- Two of these let a robot's front bumper slide back 5 mm when it touches something, and keep it from springing off.
- Datum: front face of a fixed plastic guide block, 66 mm long.
- Through the block runs a slot 8.0 high and 8.8 wide. Its first 10 mm are opened to 13 mm diameter for a coil spring of 9.7 mm inside diameter, which surrounds the pin.
- The bumper's steel plate is 4 mm thick with a 4.5 mm hole on the slot's axis. Its rear face rests 5 mm ahead of the datum and closes onto it.
- The spring pushes with 7 to 11 N; a person may tug with 100 N.
- Behind the block, 15 mm round the axis is free. The pin goes in from there.
- Floor water and grit. 3,000 a year.

Sliding wet in plastic calls for a smooth, rustproof pin, so it is turned from stainless 303, which cuts freely, and passivated.

The shank is 7.9 mm: 0.1 mm of play in height keeps the bumper level, while 0.9 mm sideways lets it skew when struck at a corner. The spring clears it.

Under the head it is 71 mm long, the block's 66 plus the 5 of travel, so the head itself sets the rest position. At 13 mm across and 3 thick, the head covers the slot and bears on about 76 mm² of plastic; a 100 N tug makes 1.3 MPa.

The front end is tapped M4, 12 mm deep, for a screw through the bumper's plate, and has a 0.4 mm chamfer to find the slot.

The head's rear face has a screwdriver slot right across, 1.8 mm wide and 1.5 deep; a 1.6 mm blade in it holds the pin while that screw is tightened. Shank and head are round, and without the slot would spin in the block: the spring's 11 N, rubbing under the head, resists with only about 0.01 Nm, and an M4 screw is tightened to about 2.

The model, in CadQuery:

```python
"""Guide pin. z = 0 is its front end, which rests 5 mm ahead of the block's front face; z points to the rear."""

import cadquery as cq

BUMP = 5
GUIDE_BLOCK = (40, 66, 58)
GUIDE_BORE = 8
DRIVER_SLOT = (1.8, 1.5)  # width and depth, for a 1.6 blade

length, r = GUIDE_BLOCK[1] + BUMP, GUIDE_BORE / 2 - 0.05
pin = (
    cq.Workplane("XY")
    .circle(r)
    .extrude(length)
    .faces("<Z")
    .edges()
    .chamfer(0.4)
    .union(cq.Workplane("XY", origin=(0, 0, length)).circle(6.5).extrude(3))
    .cut(cq.Workplane("XY").circle(4 / 2).extrude(12))
)

# holds the pin while its screw is tightened
slot = cq.Workplane("XY", origin=(0, 0, length + 3)).box(14, DRIVER_SLOT[0], 2 * DRIVER_SLOT[1])

result = pin.cut(slot)
```
